- Holds up a 10 mm table top across its width. Datum: underside of the top, at mid-width.
- Spans the 980 mm between two side plates and is joined to them and to the top.
- Crosses two ribs at ±150 mm. They are 8 mm thick, 100 mm high and already in place, with slots 9 mm wide and 50.5 mm deep, open away from the top.
- The top has rows of holes 25 mm to each side of this rib's mid-plane. A 30 mm circle round each must stay clear, beads included.
- A weld bead runs in the corner between top and side plates.
- Load: 3.9 kN, evenly spread along it.
- 1,200 a year.

Between the clear circles there is 20 mm of room. An 8 mm plate with a 4 mm bead on each side uses 16, so no hole is blocked.

The rib is 100 mm high like those it crosses, and each gives up half its depth. Here the notches open toward the top, so the rib drops over the standing pair. They are 9 mm wide for 8 mm plate, which allows for thick stock. All that play is on one side, so the other flank still locates the rib. At 50.5 mm deep they can't bottom before the edges meet the top.

The notch is the weak section: 49.5 mm of depth remains. Bending there is about 0.44 kNm, which makes 133 MPa if the top gives no help. S355 allows that with a factor of 2.7.

The two upper corners are clipped by 10 mm to pass the bead. Laser cutting makes the whole outline in one operation.

The part in CadQuery (millimetres):

```python
"""Cross rib. +Y points up to the table top; the origin is at mid-height, so the brief's datum is at y = 50."""

import cadquery as cq

WIDTH = 1000
PLATE = 10
APRON_H = 100
INNER_W = WIDTH - 2 * PLATE
RIB_T = 8
LONG_RIBS, LONG_RIB_PITCH = 2, 300
NOTCH_PLAY = 1  # takes plate at its thickest
RIB_CLIP = 10  # clears the bead between top and apron
length = INNER_W
notches = LONG_RIBS
notch_pitch = LONG_RIB_PITCH
side = 1

plate = (
    cq.Workplane("XY")
    .box(length, APRON_H, RIB_T)
    .edges("|Z")
    .edges(">Y")
    .chamfer(RIB_CLIP)
)

notch_cutter = (
    cq.Workplane("XY")
    .center(NOTCH_PLAY / 2, side * APRON_H / 2)
    .rarray(notch_pitch, 1, notches, 1)
    .rect(RIB_T + NOTCH_PLAY, APRON_H + NOTCH_PLAY)
    .extrude(RIB_T, both=True)
)

result = plate.cut(notch_cutter)
```
